- Product: a rescue drone with a cargo box between its legs. This piece is the box's roof and long sides; the end walls and the two floor doors are separate and are fitted to it.
- Datum: centre of the roof's outer face; depths count down, y runs aft.
- Legs: four brackets with faces at x = ±195. Each has two M5 screws, 17.6 mm down, at y = ±90 ± 11. They are put in from inside the box, through two cross ties that run from bracket to bracket and keep the legs from spreading.
- Cross walls with side flanges for rivets at y = 249, -209.5 and -249, at depths of 28, 148 and 268 mm.
- Door hinges: riveted inside the long sides, 259.5 mm down, at y = -150, -30, 90 and 210.
- A 12 mm connector enters the roof at x = 130, y = 40.
- The doors reach 300 mm down, and the floor must stay open between the sides.
- Load: 30 kg of cargo, 90 kg at proof, from the hinges and walls up to the brackets.
- 80 a year, outdoors.

Roof and sides form a U, so one laser-cut blank with two bends does it, and no seam lies on top where rain would find it. 5052 sheet bends well, and anodised it stands the weather.

The sides are 390 mm apart outside, to meet the bracket faces, and the piece is 520 mm long and 292 mm high. At 1.5 mm it weighs about 2 kg. The load allows that thickness: 883 N of proof load hangs about y = 30, the middle of the doors, so the rear brackets take two thirds of it. 589 N on their four M5 screws is 147 N each, or 147 / (5 x 1.5) = 20 MPa at the hole's edge. Stiffness comes from the riveted cross walls, so the long edges need no flanges of their own, which also leaves the way free for the doors.

The bracket holes are 6 mm for M5, which takes up tolerance between four legs and a bent part. Rivet holes are 4.1 mm. The roof has one opening, 12.5 mm for the connector.

The model, in build123d:

```python
"""Box shell. Here z counts up from the ground, and the roof's outer face, the brief's datum, lies at z = 538."""

import math
from build123d import *

SKID_X = 403
SKID_Z = 22
LEG_Y = 90
LEG_LEAN = 19
LEAN = math.radians(LEG_LEAN)
BRACKET_Z = 539
BRACKET_SCREW_Y = 11
BOX_X = 195
BOX_Z0 = 246
BOX_Z1 = 538
BOX_T = 1.5
BOX_Y = 260
BULKHEAD_Y = -200
HOLD_Y = (BOX_Y + BULKHEAD_Y) / 2
BOX_SOCKET = (130, 40)
END_RIVET_Y, END_RIVET_ZS = 249, (270, 390, 510)
HINGE_RIVET_AT = 18.5
HINGE_RIVET_YS = (-180, -60, 60, 180)
HINGE_Z = 260
UP = (Align.CENTER, Align.CENTER, Align.MIN)
DOWN = (Align.CENTER, Align.CENTER, Align.MAX)
CUT = Mode.SUBTRACT
X = Vector(1, 0, 0)
Z = Vector(0, 0, 1)


def facing(spot, way):
    """A place whose z points that way."""
    return Location(Plane(spot, z_dir=way))


def bore(d, depth):
    Cylinder(d / 2, depth, align=DOWN, mode=CUT)


def flange(start, end, out, up, t, height):
    """A bend of inner radius t and its leg, from the line start to end on the inner face of a sheet."""
    with BuildSketch() as leg:
        with Locations((0, t)):
            Circle(2 * t)
            Circle(t, mode=CUT)
        with Locations((t, 0)):
            Rectangle(2 * t, 2 * t, mode=Mode.INTERSECT)
        with Locations((t, t)):
            Rectangle(t, height - t, align=Align.MIN)
    return Solid.extrude(Plane(start, x_dir=out, z_dir=out.cross(up)) * leg.face(), Vector(end) - Vector(start))


BRACKET_REACH = (SKID_X - BRACKET_Z * math.sin(LEAN) - BOX_X) / math.cos(LEAN)
BRACKET_SCREW_Z = SKID_Z + BRACKET_Z * math.cos(LEAN) - BRACKET_REACH * math.sin(LEAN)
BULKHEAD_SHIFT = BULKHEAD_Y + BOX_T - BOX_Y
END_RIVETS = [(y, z) for y in (END_RIVET_Y, END_RIVET_Y + BULKHEAD_SHIFT, -END_RIVET_Y) for z in END_RIVET_ZS]

t, half, under = BOX_T, BOX_X - 2 * BOX_T, BOX_Z1 - BOX_T
rivets = END_RIVETS + [(HOLD_Y + y, HINGE_Z + HINGE_RIVET_AT) for y in HINGE_RIVET_YS]
screws = [(y + u, BRACKET_SCREW_Z) for y in (LEG_Y, -LEG_Y) for u in (BRACKET_SCREW_Y, -BRACKET_SCREW_Y)]
with BuildPart() as shell:
    with Locations((0, 0, under)):
        Box(2 * half, 2 * BOX_Y, t, align=UP)
    for s in (1, -1):
        add(flange((s * half, -BOX_Y, under), (s * half, BOX_Y, under), X * s, -Z, t, under - BOX_Z0))
    for d, spots in ((4.1, rivets), (6, screws)):
        with Locations(*(facing((0, y, z), X) for y, z in spots)):
            Hole(d / 2)
    with Locations((*BOX_SOCKET, BOX_Z1)):
        bore(12.5, t)

result = shell.part
```
